- Job: hold a ski's two glass skins apart, carry shear between them and anchor all threads.
- Datum: seam x = 0, tail y = 0, running face z = 0. Underside at z = 2.25, following the running face up at the ends.
- Sidewalls: inner one to x = 4; outer one 7 mm wide inside the outline, which lies 133.5 mm off the seam at the waist.
- End spacers, 2 mm thick, start at y = 30 and 1,535.
- Binding inserts, 7.2 mm tall: barrel 9, foot 19 across with flats 17 apart, 1.2 thick. At x = 43: six at 25.4 pitch from y = 337 and from 917. Also (66, 605), (66, 631), (66, 819), (29.5, 791), (102.5, 791).
- Clip anchors: barrel 9, foot 17 with flats 11, underside at z = 2.55. At x = 12.5 and 32.5, y = 163 and 1,253. They need at least 5 mm of core.
- Loads: 450 N shear; 450 N pull on an insert.
- 1,500 a year; low mass.

Spruce is light and takes the 2.2 MPa that a loaded insert's foot puts on it. The blank comes from a glued-up panel and is pocketed, profiled and bored flat on a router. The heated press then bends it to the running face as the ski cures, and the glued skins hold the bend. The model shows the core as pressed, so the router works from its flat development.

Thickness follows need: 7.2 mm under the binding inserts, about 5.1 mm at the clip anchors and 2 mm at the ends, to meet the spacers. Long arcs join these levels. At the waist the mean shear is 450 / (7.2 × 122.5) = 0.5 MPa.

Pockets in the underside take the feet. They are 0.3 mm wider than the flats, so a foot can't turn, and their corners have a 4 mm radius for the cutter. Each is 20 mm long, which leaves 5.4 mm of wood between neighbours in a binding row. Bores of 9.1 mm leave a glue line round the barrels. The roofs of the anchor pockets lie 0.3 mm higher, to suit their higher feet.

The model, in FreeCAD:

```python
"""Right core."""

import math
import FreeCAD as App
import Part
from FreeCAD import Vector

LENGTH, REACH = 1580, 170
OUTLINE = [(0, 0, 0), (36, 2, 250), (120, 20, 68), (144, 97, 220), (138, 290, 5000), (136.5, 380, 3500), (132, 525, 4500),
           (135.5, 690, 4500), (136.5, 845, 5000), (149.5, 1085, 6000), (153.5, 1308, 750), (143.5, 1424, 680),
           (118, 1508, 200), (95, 1564, 45), (20, 1578, 200), (0, LENGTH, 0)]
ROCKER = [(-10, 31, 0), (92, 1.1, 450), (180, 0, 3800), (1233, 0, 20000), (1410, 1, 820), (LENGTH + 10, 54, 0)]
BASE_T, CORE_T, CLIP_CORE_T, SPACER_T, RUBBER_T, GLUE = 1.2, 7.2, 5.3, 2, 0.2, 0.1
FLANGE_T, TIE_T = 0.5, 0.35
LOWER_T = FLANGE_T + RUBBER_T
TIE_Z = BASE_T + LOWER_T
CORE_Z = TIE_Z + TIE_T
DECK_Z, LAND_Z, THIN_Z = CORE_Z + CORE_T, CORE_Z + CLIP_CORE_T, CORE_Z + SPACER_T
SPAN, DECK_RADII = (30, 1535), (375, 730)
TAPER = [(220, LAND_Z, 1000), (315, DECK_Z, 1000), (1070, DECK_Z, 2000), (1205, LAND_Z, 2000)]
OUTER_W, INNER_W = 7, 4  # the sidewalls
RIDE_X, RIDE_PITCH, RIDE_COUNT, RIDE_Y, STANCE = 43, 25.4, 6, 337, 580
TOUR_X, TOUR_Y, TOUR_W, TOUR_L, HEEL_Y, HEEL_PITCH = 66, 819, 73, 28, 631, 26
INSERTS = [*((RIDE_X, RIDE_Y + foot + k * RIDE_PITCH) for foot in (0, STANCE) for k in range(RIDE_COUNT)),
           (TOUR_X, HEEL_Y - HEEL_PITCH), (TOUR_X, HEEL_Y), (TOUR_X, TOUR_Y),
           (TOUR_X - TOUR_W / 2, TOUR_Y - TOUR_L), (TOUR_X + TOUR_W / 2, TOUR_Y - TOUR_L)]
BARREL = 9
FOOT_T = 1.2
POCKET_L = 20
POCKET_R = 4
POCKET_PLAY = 0.3
INSERT = dict(flats=17, z=CORE_Z)
ANCHOR = dict(flats=11, z=CORE_Z + 0.3)
CLIP_Y = (1281, 191)
HOOK_STUDS, HOOK_Y = (12.5, 32.5), -28
ANCHORS = [(x, y + HOOK_Y) for y in CLIP_Y for x in HOOK_STUDS]


def rounded(corners, off=0):
    """Lines and tangent arcs along corners (u, v, radius), moved to the left by off."""
    points = [Vector(u, v, 0) for u, v, _ in corners]
    ways = [(b - a).normalize() for a, b in zip(points, points[1:])]
    lefts = [Vector(-w.y, w.x, 0) * off for w in ways]
    edges, here = [], points[0] + lefts[0]
    for k in range(1, len(points) - 1):
        turn = ways[k - 1].getAngle(ways[k])
        reach = corners[k][2] * math.tan(turn / 2)
        start, end = points[k] - ways[k - 1] * reach + lefts[k - 1], points[k] + ways[k] * reach + lefts[k]
        bulge = (ways[k - 1] - ways[k]).normalize() * ((end - start).Length / 2 * math.tan(turn / 4))
        middle = (start + end) * 0.5 + bulge
        edges += [Part.LineSegment(here, start).toShape(), Part.Arc(start, middle, end).toShape()]
        here = end
    return [*edges, Part.LineSegment(here, points[-1] + lefts[-1]).toShape()]


def start_of(edge):
    return edge.valueAt(edge.FirstParameter)


def end_of(edge):
    return edge.valueAt(edge.LastParameter)


def closed(edges):
    """The wire of a row of edges and the line from its end to its start."""
    return Part.Wire([*edges, Part.LineSegment(end_of(edges[-1]), start_of(edges[0])).toShape()])


def crossing(edges, axis, distance):
    """The point and the direction of a row of edges where it reaches a distance along an axis."""
    edge = next(e for e in edges if end_of(e).dot(axis) >= distance)
    low, high = edge.FirstParameter, edge.LastParameter
    for _ in range(50):
        middle = (low + high) / 2
        if edge.valueAt(middle).dot(axis) < distance:
            low = middle
        else:
            high = middle
    return edge.valueAt(high), edge.tangentAt(high)


def rocker_at(y, level=0):
    """The point (y, z) that lies level above the running face at y, and the face's direction there."""
    point, way = crossing(rounded(ROCKER), Vector(1, 0, 0), y)
    return point + Vector(-way.y, way.x, 0) * level, way


def deck_corners(tip, blend):
    """One end of the core's top: parallel to the running face at the tip, and blended into the land under the seam clip."""
    a, along = rocker_at(tip, THIN_Z)
    return [(a.x, a.y, 0), (a.x + (LAND_Z - a.y) * along.x / along.y, LAND_Z, blend)]


DECK = [*deck_corners(-9, DECK_RADII[0]), *TAPER, *deck_corners(LENGTH + 9, DECK_RADII[1])[::-1]]


def past(y):
    """All between y and the nearer tip, from above; its border crosses the outer sidewall squarely."""
    way = math.copysign(1, y - LENGTH / 2)
    knee, along = crossing(rounded(OUTLINE, OUTER_W), Vector(0, 1, 0), y)
    far = knee + Vector(along.y, -along.x * rocker_at(y)[1].x ** 2, 0) * (2 * OUTER_W)
    tip = y + way * REACH
    return [(-OUTER_W, knee.y), (knee.x, knee.y), (far.x, far.y), (far.x, tip), (-OUTER_W, tip)]


def tip_plate(y, thickness):
    """A flat plate in a tip's core layer, with edges square to its faces."""
    middle, along = rocker_at(y, CORE_Z + SPACER_T / 2)
    normal = Vector(0, -along.y, along.x)
    corners = [Vector(u, v, middle.y + (v - middle.x) * along.y / along.x) - normal * (thickness / 2)
               for u, v in past(y)]
    return Part.Face(Part.makePolygon([*corners, corners[0]])).extrude(normal * thickness)


def core_layer():
    """The slab between the glass plies, from the inner sidewall outwards."""
    bottom, top = rounded(ROCKER, CORE_Z), rounded(DECK[::-1])
    profile = closed([*bottom, Part.LineSegment(end_of(bottom[-1]), start_of(top[0])).toShape(), *top])
    layer = Part.Face(profile).extrude(Vector(0, 0, REACH))
    # drawn flat as (y, z), then stood up to run along x
    layer.Placement = App.Placement(Vector(INNER_W, 0, 0), App.Rotation(Vector(1, 1, 1), 120))
    return layer


core = Part.Face(closed(rounded(OUTLINE, OUTER_W))).extrude(Vector(0, 0, REACH)).common(core_layer())

# it ends square against the spacers
for y in SPAN:
    core = core.cut(tip_plate(y, CORE_T))

for kind, places in ((INSERT, INSERTS), (ANCHOR, ANCHORS)):
    width = kind["flats"] + POCKET_PLAY
    pockets, barrels = [], []
    for x, y in places:
        corner = Vector(x - width / 2, y - POCKET_L / 2, kind["z"] + FOOT_T - CORE_T)
        pocket = Part.makeBox(width, POCKET_L, CORE_T, corner)
        upright = [e for e in pocket.Edges if abs(e.tangentAt(e.FirstParameter).z) > 0.9]
        pockets.append(pocket.makeFillet(POCKET_R, upright))
        barrels.append(Part.makeCylinder((BARREL + GLUE) / 2, 2 * CORE_T, Vector(x, y, 0)))
    core = core.cut(pockets).cut(barrels)

result = core.removeSplitter()
Part.show(result)
```
